- The upper of two springs that bring a skateboard's steering back to the middle. It also carries rider weight from the baseplate to the steering arm.
- Datum: the arm's seat face; the kingpin runs through the centre.
- Below: a round seat 25.2 mm across and 2.5 deep, widening by 3° a side, with a 0.5 mm corner radius.
- Above: a cup washer whose floor is 13 mm from the datum when the board is level, with a pocket 25.2 mm across and 2 mm deep, with a 1.3 mm corner radius.
- Kingpin: 9.53 mm across.
- The seat tips up to 25° each way. The bushing must stay tight at rest.
- Outdoors, all seasons.
- Quantity: 100,000 a year.

The spring has to be squeezed on one edge over and over and come back, in a space only 13 mm high. A solid ring of TPU does this in one moulded piece, where a steel spring would need its own guides.

It is 14 mm tall when free, so 1 mm of squeeze keeps it tight at rest. The diameter is 25 mm at the washer and 24.7 at the seat, which gives draft for the mould and lets both pockets centre it. The 9.7 mm bore slides on the kingpin and leaves a wall of 7.65 mm. That is thick for moulded TPU and tends to sink, so the mould needs a wide gate and a long hold under pressure, and first parts must be cut open to look for voids. Chamfers of 0.5 mm clear the seat's corner. The washer's corner is rounder: the upper edge touches it 0.3 mm short of the floor, and the 1 mm of squeeze beds it down.

At the full 25° one edge is squeezed by over 40%. That is hard on the material, and its life there has to be tested.

The part in CadQuery (millimetres):

```python
"""Barrel bushing."""

import cadquery as cq

BARREL_D, BARREL_H = 25, 13
BUSHING_BORE = 9.7
BUSHING_EDGE = 0.5
PRELOAD = 1  # the free bushing is this much taller than its room between seat and washer
road_d = BARREL_D - 0.3
deck_d = BARREL_D
height = BARREL_H + PRELOAD

result = (
    cq.Workplane(obj=cq.Solid.makeCone(road_d / 2, deck_d / 2, height))
    .edges("%CIRCLE")
    .chamfer(BUSHING_EDGE)
    .faces(">Z")
    .workplane()
    .hole(BUSHING_BORE)
)
```
